Before a painting robot may be switched on, solvent vapour must be flushed from its hollow forearm. The front end is closed, so fresh air has to be released there and flow back.

- Air enters at a compression fitting for 10 mm tube, on a plate at the rear. From the plate's front face, the fitting's inner stop is at 8 mm and its mouth at 22 mm.
- The closed front end is 458 mm from the same face. Air must leave within 60 mm of it.
- Turning couplings pass 24 mm from the fitting's axis. The part has no other support and must not reach them as the arm accelerates.
- Flow: 100 l/min of clean air.
- Needed: 300 a year.

A straight piece of standard tube does the whole job, so it is only sawn to length. The fitting sets the outside at 10 mm. A 1 mm wall leaves an 8 mm bore, where 100 l/min flows at 33 m/s.

At 410 mm long, and seated on the stop at 8 mm, it ends at 418 mm. That is 40 mm short of the closed end: inside the 60 mm asked, with room for the air to turn back.

It stands free for 396 mm, which calls for a light, stiff tube. In aluminium 6061-T6 it sags about 0.12 mm under its own weight (wL⁴/8EI), while 19 mm separate its side from the couplings. A soft hose would need clips along the forearm.

The model, in FreeCAD:

```python
"""Purge lance. z runs forward from its rear end, which sits on the fitting's stop, 8 mm ahead of the plate's front face."""

import FreeCAD as App
import Part
from FreeCAD import Vector

LANCE = (10, 1, 410)

across, wall, length = LANCE
outer = Part.makeCylinder(across / 2, length)
inner = Part.makeCylinder(across / 2 - wall, length)
lance = outer.cut(inner)

result = lance
Part.show(result)
```
